- Needed: 20,000 a year, as the mounting end of a stepper motor. It holds the front bearing and bolts the motor to a machine.
- Datum: motor axis and stator end face, z toward the machine. Mounting face at z = 11.5.
- Machine side, NEMA 23: pilot 38.1 x 1.6 mm, four M5 bolts on a 47.14 mm square with 8.5 mm heads behind the face, all within 57 mm square. Pilot run-out to the shaft 0.075 mm at most.
- Stator side: 56.2 mm square, bore 35.000 to 35.016 mm; rotor gap 0.07 mm.
- Bearing: 26 mm outside, z = 2 to 10, pushed outward with 50 N, side load 97 N. Only its outer ring, down to 22.6 mm, may be touched; the shield inside that is sunk 0.3 mm, and the inner ring, 15.1 mm across, is flush.
- Shaft: 10 mm up to z = 10.3, then 8 mm.
- Coil ends: octagon 25.3 mm from axis to flats, outside radius 18.5 mm, up to z = 8.2.
- Four M3 screws at x ±25, y ±16 mm; heads 5.2 x 2.4 mm, seated at z = 8.8, 1,000 N each.
- Torque to the machine: 3 N·m.

Two things must run true to the bearing: the stator bore and the machine's pilot. I turn the mounting face and pilot first. Then, holding the bell by that pilot, I turn the 34.99 mm spigot and the 26.007 mm seat together.

The blank is die-cast A380, since the coil room, corner recesses and screw notches come free from the die. The flange is 4.8 mm thick and 56.4 mm square. Behind it the corners are hollowed at 4.5 mm radius round the bolt holes, which clears an 8.5 mm head.

The seat ends in a shoulder at z = 10. A cast relief, about 19 mm across at the shoulder and 1 mm deep, keeps the shoulder off the inner ring and clears the end of the 10 mm journal.

Screw heads sit in notches 2.7 mm deep, 0.3 mm below the face, open to the side so that the die can be simple. With a 3.4 mm hole and only a 0.1 mm edge break, a head bears on 11 mm²: 1,000 N gives 90 MPa, which the casting takes.

The part in FreeCAD (millimetres):

```python
"""Front bell."""

import math

import FreeCAD as App
import Part
from FreeCAD import Vector

LENGTH = 100  # rear face to mounting face
BELL = 11.5  # length of each end bell
SIDE = 38.1  # width of a side between the corner recesses
RECESS_R = 4.5
EDGE_R = 1.5
FLANGE = 56.4
FLANGE_T = 4.8
FLANGE_R = 2.5
MOUNT_PITCH = 47.14
MOUNT_HOLE = 5.1
PILOT_D = 38.1
PILOT_H = 1.6
SHAFT_HOLE = 10
SCREW_GRID = (50, 32)
SCREW_HOLE = 3.4
SCREW_HOLE_EDGE = 0.1  # leaves the small head its bearing face
NOTCH_W = 6.2
NOTCH_DEPTH = 2.7
NOTCH_R = 0.5
DRAFT = 1
CORE_DRAFT = 2
STOCK = 0.4  # left on faces that are turned
CAST_R = 0.8
POCKET = 25.9  # axis to the flats of the octagonal room for the coil ends
POCKET_R = 1.5
FRONT_POCKET = 8.6
BOSS_D = 36
SPIGOT_D = 34.99  # 0.01 of play in the stator bore
SPIGOT_H = 1
SPIGOT_RELIEF = 0.2  # keeps the boss off the pole teeth
SEAT_D = 26.007  # the middle of H6 for bearing 6000
RELIEF_D = 20  # the shoulder touches the outer ring only
RELIEF_DEPTH = 1
LEAD_IN = 0.3
SHEET = 0.5
POLES = 8
POLE_STEP = 360 / POLES
CORE_SHEETS = 22
CORE = CORE_SHEETS * SHEET
SEGMENTS = 3
MAGNET_T = 2
SEGMENT = 2 * CORE + MAGNET_T
ROTOR = SEGMENTS * SEGMENT
ROTOR_Z = (LENGTH - ROTOR) / 2
BEARING_W = 8
FRONT_SPACER = 4.5
FRONT_BEARING_Z = ROTOR_Z + ROTOR + FRONT_SPACER
FRONT_SEAT = FRONT_BEARING_Z + BEARING_W - (LENGTH - BELL)


def tan(angle):
    return math.tan(math.radians(angle))


def grid(pitch_x, pitch_y):
    return [(i * pitch_x / 2, j * pitch_y / 2) for i, j in ((1, 1), (-1, 1), (-1, -1), (1, -1))]


SCREWS = grid(*SCREW_GRID)
MOUNTS = grid(MOUNT_PITCH, MOUNT_PITCH)


def rounded_wire(corners):
    """A closed wire with straight sides; each corner is a point and its radius."""
    count = len(corners)
    starts, ends, arcs = [], [], []
    for i, (point, radius) in enumerate(corners):
        if not radius:
            starts.append(point)
            ends.append(point)
            arcs.append(None)
            continue
        back = (corners[i - 1][0] - point).normalize()
        ahead = (corners[(i + 1) % count][0] - point).normalize()
        half = back.getAngle(ahead) / 2
        reach = radius / math.tan(half)
        start, end = point + back * reach, point + ahead * reach
        middle = point + (back + ahead).normalize() * (radius / math.sin(half) - radius)
        starts.append(start)
        ends.append(end)
        arcs.append(Part.Arc(start, middle, end).toShape())
    edges = []
    for i in range(count):
        if arcs[i]:
            edges.append(arcs[i])
        edges.append(Part.LineSegment(ends[i], starts[(i + 1) % count]).toShape())
    return Part.Wire(edges)


def revolved(points, rounded=None):
    """A solid of revolution about Z from (radius, z) points, one of them rounded by CAST_R."""
    corners = [(Vector(p[0], 0, p[1]), CAST_R if p == rounded else 0) for p in points]
    return Part.Face(rounded_wire(corners)).revolve(Vector(0, 0, 0), Vector(0, 0, 1), 360)


def body_outline(width, z, inset=0):
    """A square with its corners recessed for the mounting bolts."""
    edge, side = width / 2 - inset, SIDE / 2 - inset
    corners = []
    for c, s in ((1, 0), (0, 1), (-1, 0), (0, -1)):
        for x, y, r in ((edge, -side, EDGE_R - inset), (edge, side, EDGE_R - inset), (side, side, RECESS_R + inset)):
            corners.append((Vector(x * c - y * s, x * s + y * c, z), r))
    return rounded_wire(corners)


def flange_outline(z, inset=0):
    width = FLANGE - 2 * inset
    return rounded_wire([(Vector(x, y, z), FLANGE_R - inset) for x, y in grid(width, width)])


def octagon(apothem, corner_r, z):
    radius = apothem / math.cos(math.radians(POLE_STEP / 2))
    angles = [math.radians((i + 0.5) * POLE_STEP) for i in range(POLES)]
    return rounded_wire([(Vector(radius * math.cos(a), radius * math.sin(a), z), corner_r) for a in angles])


def coil_room(depth):
    """What the die's core leaves open in a bell: an octagonal room round the bearing boss."""
    inset = (STOCK + depth) * tan(CORE_DRAFT)
    mouth = octagon(POCKET, POCKET_R, -STOCK)
    floor = octagon(POCKET - inset, POCKET_R - inset, depth)
    room = Part.makeLoft([mouth, floor], True, True)
    return room.makeFillet(CAST_R, [e for e in room.Edges if e.CenterOfMass.z > depth - 0.01])


def bearing_boss(depth):
    """The boss as cast, with a fillet at the floor of the coil room."""
    top, foot = -SPIGOT_H - STOCK, BOSS_D / 2 + (depth + SPIGOT_H + STOCK) * tan(CORE_DRAFT)
    return revolved([(0, top), (BOSS_D / 2, top), (foot, depth), (foot + 2 * CAST_R, depth),
                     (foot + 2 * CAST_R, depth + STOCK), (0, depth + STOCK)], rounded=(foot, depth))


def cored_seat(seat, relief):
    """The bearing seat as cast."""
    top, floor, mouth = -SPIGOT_H - STOCK, seat - STOCK, SEAT_D / 2 - STOCK
    corner = (mouth - (floor - top) * tan(CORE_DRAFT), floor)
    step = [(RELIEF_D / 2, floor), (RELIEF_D / 2 - relief - STOCK, seat + relief), (0, seat + relief)]
    return revolved([(0, top), (mouth, top), corner, *step], rounded=corner)


def turned_seat(seat):
    """What the lathe takes from a bell in one chucking: stack face, spigot and bearing seat."""
    spigot, bore, clear = SPIGOT_D / 2, SEAT_D / 2, -SPIGOT_H - 2 * STOCK
    return revolved([(0, clear), (FLANGE, clear), (FLANGE, 0), (BOSS_D / 2 + 1, 0), (BOSS_D / 2 + 1, SPIGOT_RELIEF), (spigot, SPIGOT_RELIEF),
                     (spigot, LEAD_IN - SPIGOT_H), (spigot - LEAD_IN, -SPIGOT_H), (bore + LEAD_IN, -SPIGOT_H), (bore, LEAD_IN - SPIGOT_H),
                     (bore, seat), (0, seat)])


def slot(radius, z):
    x = NOTCH_W / 2
    return Part.Wire([
        Part.LineSegment(Vector(-x, -radius, z), Vector(x, -radius, z)).toShape(),
        Part.Arc(Vector(x, -radius, z), Vector(x + radius, 0, z), Vector(x, radius, z)).toShape(),
        Part.LineSegment(Vector(x, radius, z), Vector(-x, radius, z)).toShape(),
        Part.Arc(Vector(-x, radius, z), Vector(-x - radius, 0, z), Vector(-x, -radius, z)).toShape(),
    ])


def screw_notch():
    """Room for a screw head, open to the side of the flange; its floor is at z = 0."""
    deep = NOTCH_DEPTH + STOCK
    notch = Part.makeLoft([slot(NOTCH_W / 2, 0), slot(NOTCH_W / 2 + deep * tan(CORE_DRAFT), deep)], True, True)
    return notch.makeFillet(NOTCH_R, [e for e in notch.Edges if e.CenterOfMass.z < 0.01])


def countersunk_hole(diameter, edge, position):
    """A through hole with a 90 degree countersink, going down from the position."""
    radius, depth = diameter / 2, SPIGOT_H + BELL + PILOT_H
    hole = revolved([(0, -depth), (radius, -depth), (radius, -edge), (radius + edge, 0), (0, 0)])
    return hole.translated(Vector(*position))


def front_bell_casting():
    room, boss, seat = coil_room(FRONT_POCKET), bearing_boss(FRONT_POCKET), cored_seat(FRONT_SEAT, RELIEF_DEPTH)
    notch, parting = screw_notch(), BELL - FLANGE_T
    flange = Part.makeLoft([flange_outline(parting), flange_outline(BELL + STOCK, (FLANGE_T + STOCK) * tan(DRAFT))], True, True)
    body = Part.makeLoft([body_outline(FLANGE, -STOCK, (parting + STOCK) * tan(DRAFT)), body_outline(FLANGE, parting)], True, True)
    pilot_r = PILOT_D / 2 + STOCK
    pilot = Part.makeCone(pilot_r, pilot_r - PILOT_H * tan(CORE_DRAFT), PILOT_H, Vector(0, 0, BELL + STOCK))
    bell = flange.fuse(body).fuse(pilot).removeSplitter()
    bell = bell.cut(room).fuse(boss).removeSplitter()
    bell = bell.cut(seat)
    for x, y in grid(SCREW_GRID[0] + NOTCH_W, SCREW_GRID[1]):
        bell = bell.cut(notch.translated(Vector(x, y, BELL - NOTCH_DEPTH)))
    return bell


casting, seat = front_bell_casting(), turned_seat(FRONT_SEAT)
pilot, top = PILOT_D / 2, BELL + PILOT_H
bell = casting.cut(seat)
# mounting face and pilot
bell = bell.cut(revolved([(0, top), (pilot - LEAD_IN, top), (pilot, top - LEAD_IN), (pilot, BELL), (FLANGE, BELL), (FLANGE, top + 1), (0, top + 1)]))
bell = bell.cut(countersunk_hole(SHAFT_HOLE, LEAD_IN, (0, 0, top)))
for x, y in MOUNTS:
    bell = bell.cut(countersunk_hole(MOUNT_HOLE, LEAD_IN, (x, y, BELL)))
for x, y in SCREWS:
    bell = bell.cut(countersunk_hole(SCREW_HOLE, SCREW_HOLE_EDGE, (x, y, BELL - NOTCH_DEPTH)))

result = bell.removeSplitter()
Part.show(result)
```
